This piece carries a bevel pinion's bearings and joins a planetary stage to a gear housing. Distances run from its mounting face toward the motor; angles count from level, seen from there.
- Housing: 76 mm bore, 16 mm deep behind a 0.5 mm shim, to be sealed; four M6 on 100 mm at 45°; 5 mm dowel on 91 mm at 32°, 4.5 mm proud.
- Taper cups, backs facing each other: 68 x 14.5 mm with its back at 2.5 mm, 62 x 12 mm with its back at 9.5 mm. Their cages need 4 and 3 mm of room past the backs.
- Carrier, 66 mm across, turns from 26 mm on. Its planets' thrust washers reach 69 mm across at 33 to 34 mm, the planets 74 mm from 34 mm on.
- Ring gear: joint at 28 mm, 75 mm register, teeth from 34 mm; ten M3 on 81 mm from 30°, two 3 mm dowels at 48° and 228°.
- Loads: 143 N m; about 15 kN sideways on the front cup; 6 kN thrust.
- Up to 60 °C; splashes. 500 a year.

Heat settles the material. At 40 K over the shop, aluminium would outgrow the 68 mm cup by 68 x 11e-6 x 40 = 0.03 mm, more than the 0.025 mm it is pressed with. So the barrel is 42CrMo4, turned and nickel plated. Pilot, cup seats and register are ground from one axis, since the gears' alignment hangs on them.

Two ribs, bored 61 and 57 mm, back the cups and leave room for the cages. Past the rear cup the bore opens to 70 mm for the carrier, and clears the planets' washers by 0.5 mm all round.

The flange is 88 mm square and 9.5 mm thick, with its corners cut. The neck behind it is 86 mm, which clears the M6 heads by more than 1 mm, even at its bevelled foot. The register spigot is 5.7 mm long and stops 0.3 mm short of the teeth. Its small O-ring lies at the root, so 3.6 mm of unbroken land centres the ring gear. The M3 threads lie only 1 mm inside the neck's surface, the price of a slim barrel.

The part in FreeCAD (millimetres):

```python
"""Reducer barrel. Its origin lies on the mounting face, with z toward the motor; stations (_Y) count from the housing's centre, 90.5 mm before that face."""

import math
import FreeCAD as App
import Part
from FreeCAD import Vector


class Tap:
    def __init__(self, size, thread, drilled):  # depths of the thread and of the core hole
        self.size, self.thread, self.drilled = size, thread, drilled


class Ring:
    def __init__(self, bore, outside, width):
        self.bore, self.outside, self.width = bore, outside, width


PITCH = {3: 0.5, 4: 0.7, 5: 0.8, 6: 1.0, 8: 1.25, 10: 1.5}
CLEARANCE = {3: 3.4, 4: 4.5, 5: 5.5, 6: 6.6, 8: 9, 10: 11}
SLIP = 0.04  # off a spigot
CLOSE = 0.01  # off a ground register that centres gears
CUP_FIT = 0.025  # off the seat of a taper cup, N6
PRESS = 0.03  # off the hole of a pin
EDGE = 0.5
LEAD_IN = (0.5, 1.5)  # across and along, where a seal's case or a bearing enters
SHIM = 0.5  # under the reducer; 0.4, 0.5, 0.6, 0.3 with 0.4, or 0.8 is picked for the pinion's depth
FRONT_BEARING = Ring(40, 68, 19)
FRONT_ROOM = 4
REAR_BEARING, REAR_CUP, REAR_ROOM = Ring(40, 62, 15), 12, 3  # taper rollers 32908
THRUST_WASHER = Ring(10, 24, 1)  # AS 1024
CORD_GROOVE = 2.65
CORD_DEPTH = 1.5
THIN_GROOVE = 1.3
THIN_DEPTH = 0.75
WIDTH = 180
FACE_Y = WIDTH / 2
PILOT = 76
REDUCER_CIRCLE, REDUCER_TAP = 100, Tap(6, 12, 14)
LOCATOR, LOCATOR_LENGTH, LOCATOR_DEPTH, LOCATOR_CIRCLE, LOCATOR_ANGLE = 5, 12, 7, 91, 32  # the reducer's dowel
FRONT_BEARING_Y = 74
RIB_Y = FRONT_BEARING_Y + FRONT_BEARING.width
REAR_BEARING_Y = RIB_Y + FRONT_ROOM + REAR_ROOM
SPACER_Y, SPACER_WIDTH = REAR_BEARING_Y + REAR_BEARING.width, 1.5  # ground to the width that gives 0.02 of preload
CARRIER_Y = SPACER_Y + SPACER_WIDTH
CHEEK = 7
WINDOW_Y = CARRIER_Y + CHEEK
TEETH_Y = WINDOW_Y + THRUST_WASHER.width
BARREL_Y = FACE_Y + SHIM
BARREL_NECK_Y = 100
SEAM_Y = 118.5
BARREL, BARREL_NECK, NECK_FOOT, BARREL_CORNER = 88, 86, 0.7, 8
FLANGE_BEVEL, FLANGE_BEVEL_FROM = 1, 14  # it runs out beside the neck
NOSE_Y, PILOT_GROOVE_Y = 77, 84.5
FRONT_RIB, REAR_RIB, CAGE_ROOM = 61, 57, 70
REGISTER, REGISTER_GAP = 75, 0.3  # at both ends of the ring gear, wider than its roots: the broach goes right through
RING_CIRCLE, RING_SCREWS, RING_FIRST, RING_TAP = 81, 10, 30, Tap(3, 6, 7.5)
RING_DOWEL, RING_DOWEL_LENGTH = 3, 10


def section(corners, origin=0):
    """Half section of a round piece as (diameter, height) points. A corner's third value is its chamfer, even or (across, along)."""
    points = []
    for k, (d, z, *chamfer_size) in enumerate(corners):
        if not chamfer_size:
            points.append((d, z - origin))
            continue
        across, along = chamfer_size[0] if isinstance(chamfer_size[0], tuple) else chamfer_size * 2
        for other in (corners[k - 1], corners[(k + 1) % len(corners)]):
            share = (across if other[1] == z else along) / math.dist((d / 2, z), (other[0] / 2, other[1]))
            points.append((d + (other[0] - d) * share, z + (other[1] - z) * share - origin))
    return points


def half_face(points):
    corners = [Vector(d / 2, 0, z) for d, z in points]
    return Part.Face(Part.makePolygon(corners + corners[:1]))


def cut_square(size, corner):
    h, c = size / 2, size / 2 - corner
    points = [(h, -c), (h, c), (c, h), (-c, h), (-h, c), (-h, -c), (-c, -h), (c, -h)]
    corners = [Vector(x, y, 0) for x, y in points]
    return Part.Face(Part.makePolygon(corners + corners[:1]))


def circle_of(diameter, count, first=0):
    """Hole centres on a pitch circle."""
    return [(diameter / 2 * math.cos(a), diameter / 2 * math.sin(a)) for a in (math.radians(first + 360 * k / count) for k in range(count))]


def pair(pitch, y=0):
    return [(-pitch / 2, y), (pitch / 2, y)]


def holes(piece, face, centres, diameter, depth, mouth=0):
    """Holes into a face of the piece, with a 90 degree mouth."""
    z, inward = face
    for x, y in centres:
        piece = piece.cut(Part.makeCylinder(diameter / 2, depth, Vector(x, y, z), inward))
        if mouth:
            piece = piece.cut(Part.makeCone(diameter / 2 + mouth, diameter / 2, mouth, Vector(x, y, z), inward))
    return piece


def tapped(piece, face, centres, tap, mouth=0):
    piece = holes(piece, face, centres, tap.size, tap.thread, mouth)
    return holes(piece, face, centres, core(tap.size), tap.drilled)


def dowel_holes(piece, face, centres, diameter, depth):
    """Reamed, with the drilled hole running on."""
    piece = holes(piece, face, centres, diameter, depth, mouth=0.3)
    return holes(piece, face, centres, round(diameter) - 0.1, depth + 1)


def core(size):
    return round(size - PITCH[size] + 0.01, 1)


def top(z):
    return z, Vector(0, 0, -1)


def underside(z):
    return z, Vector(0, 0, 1)


REDUCER_HOLES = circle_of(REDUCER_CIRCLE, 4, 45)
LOCATOR_HOLES = circle_of(LOCATOR_CIRCLE, 1, LOCATOR_ANGLE)
RING_HOLES = circle_of(RING_CIRCLE, RING_SCREWS, RING_FIRST)
RING_DOWEL_HOLES = circle_of(RING_CIRCLE, 2, RING_FIRST + 180 / RING_SCREWS)


def cord_groove(diameter, floor, start, width=CORD_GROOVE):
    return [(diameter, start), (floor, start), (floor, start + width), (diameter, start + width)]


def register_spigot(root, tip):
    """Into the ring gear. Its O-ring lies next to the root, and leaves one unbroken land."""
    groove_y = root + EDGE if tip > root else root - EDGE - THIN_GROOVE
    groove = cord_groove(REGISTER - CLOSE, REGISTER - 2 * THIN_DEPTH, groove_y, THIN_GROOVE)
    return [(REGISTER - CLOSE, root), *groove[::1 if tip > root else -1], (REGISTER - CLOSE, tip, 0.3), (CAGE_ROOM, tip, 0.3)]


def barrel_section():
    """Turned, before the flange is squared."""
    pilot, corners = PILOT - SLIP, 2 * math.hypot(BARREL / 2, BARREL / 2 - BARREL_CORNER) + 1
    front, rear, room_y = FRONT_BEARING.outside - CUP_FIT, REAR_BEARING.outside - CUP_FIT, REAR_BEARING_Y + REAR_CUP + 1
    return section([
        (front, NOSE_Y, LEAD_IN), (pilot, NOSE_Y, 0.8), *cord_groove(pilot, PILOT - 2 * CORD_DEPTH, PILOT_GROOVE_Y), (pilot, BARREL_Y),
        (corners, BARREL_Y), (corners, BARREL_NECK_Y), (BARREL_NECK, BARREL_NECK_Y, NECK_FOOT), (BARREL_NECK, SEAM_Y, 0.3),
        *register_spigot(SEAM_Y, TEETH_Y - REGISTER_GAP), (CAGE_ROOM, room_y), (rear, room_y, 0.8), (rear, REAR_BEARING_Y), (REAR_RIB, REAR_BEARING_Y),
        (REAR_RIB, RIB_Y + FRONT_ROOM), (FRONT_RIB, RIB_Y + FRONT_ROOM), (FRONT_RIB, RIB_Y), (front, RIB_Y)], BARREL_Y)


def make_reducer_barrel():
    flange, seam = BARREL_NECK_Y - BARREL_Y, top(SEAM_Y - BARREL_Y)

    square = cut_square(BARREL, BARREL_CORNER).extrude(Vector(0, 0, flange))
    square = square.makeChamfer(FLANGE_BEVEL, [e for e in square.Edges if e.CenterOfMass.z > flange - 0.01])
    half, bevel_from = BARREL / 2, FLANGE_BEVEL_FROM
    square = square.fuse([
        Part.makeBox(BARREL, 2 * bevel_from, flange, Vector(-half, -bevel_from, 0)),
        Part.makeBox(2 * bevel_from, BARREL, flange, Vector(-bevel_from, -half, 0)),
    ]).removeSplitter()
    runout = FLANGE_BEVEL + EDGE
    cones = []
    for x, y in pair(2 * FLANGE_BEVEL_FROM, BARREL / 2 + EDGE):
        cone = Part.makeCone(0, runout, runout, Vector(x, y, flange - runout))
        cones += [cone.rotated(Vector(0, 0, 0), Vector(0, 0, 1), 90 * k) for k in range(4)]
    square = square.cut(cones)

    waste = Part.makeCylinder(BARREL, flange).cut(square)

    barrel = half_face(barrel_section()).revolve(Vector(0, 0, 0), Vector(0, 0, 1), 360)
    barrel = barrel.cut(waste).removeSplitter()
    barrel = holes(barrel, top(flange), REDUCER_HOLES, CLEARANCE[REDUCER_TAP.size], flange)
    barrel = dowel_holes(barrel, underside(0), LOCATOR_HOLES, LOCATOR + 0.03, LOCATOR_LENGTH - LOCATOR_DEPTH)
    barrel = tapped(barrel, seam, RING_HOLES, RING_TAP)
    barrel = dowel_holes(barrel, seam, RING_DOWEL_HOLES, RING_DOWEL - PRESS, RING_DOWEL_LENGTH / 2)
    return barrel.removeSplitter()


result = make_reducer_barrel()
Part.show(result)
```
